This is the flat top of a see-through dog crate, which also serves as a side table. It rests on the top edges of four walls whose inner faces stand 585 x 445 mm apart. Lips of nominally 6 mm sheet (5.6 to 6.35 mm as supplied) are cemented on edge under all four sides, and their inner faces must end up 598 x 458 mm apart whatever the sheet measures. Braces are cemented underneath, within 55 mm of each inside corner and, at the middle of each long side, over 62 mm of length and 8 mm in from the wall. The plate carries 200 N and must let air through, with no opening wider than 10 mm. The workshop needs 300 a year and has no large moulds.

A see-through plate that gets cemented points to cast acrylic, routed from 6 mm sheet and polished. The outline is 610 x 470 mm, the lips' inside plus 6 mm all round. A rebate 6 mm wide and 1 mm deep gives the lips a shoulder at exactly 598 x 458 mm, so thick or thin sheet grows outward only.

Air passes through six slots, 6 mm wide and 330 mm long, at 88 mm pitch. They run across the plate, so the strips between them span the short way, 445 mm. If one 82 mm strip of the thinnest sheet, 5.6 mm, carried all 200 N as a simple beam, it would see 200 × 445 / 4 / 429 = 52 MPa, about three quarters of what breaks acrylic. It would hold a short load, but sag by 200 × 445³ / (48 × 3000 × 1200), about 100 mm. The whole sheet at the slots' ends passes part of the load to the next strips, so the true sag is less; it should be measured on the first plate, with 200 N on one strip. A lasting load on a single strip should be tested too. Spread over the whole plate, 200 N make it sag by less than 10 mm. The slots end 57 mm from the side walls, which leaves whole sheet for the braces. A 1 mm chamfer takes the sharpness off the edges and opens the slots to 8 mm at the face.

CAD program (CadQuery, mm):

```python
"""Lid plate."""

import cadquery as cq

LENGTH = 610
WIDTH = 470
T = 6  # cast sheet, accepted from 5.6 to 6.35
EASE = 1  # chamfer on both faces, round the outline and the slots
REBATE = 1  # the lips stand against its shoulder, so a tray's inside does not change with the sheet
LID_SLOT_L, LID_SLOT_PITCH, LID_SLOTS = 330, 88, 6
SLOT_W = 6


def eased(outline):
    """A piece of sheet with every edge chamfered on both faces."""
    return outline.extrude(T).faces("|Z").edges().chamfer(EASE)


def tray_plate(outline):
    """Built inner face up, with the rebate for the lips."""
    rebate = (
        cq.Workplane("XY", origin=(0, 0, T))
        .rect(LENGTH, WIDTH)
        .rect(LENGTH - 2 * T, WIDTH - 2 * T)
        .extrude(-REBATE)
    )
    return eased(outline).cut(rebate)


outline = (
    cq.Workplane("XY")
    .rect(LENGTH, WIDTH)
    .rarray(LID_SLOT_PITCH, 1, LID_SLOTS, 1)
    .slot2D(LID_SLOT_L, SLOT_W, 90)
)

result = tray_plate(outline)
```
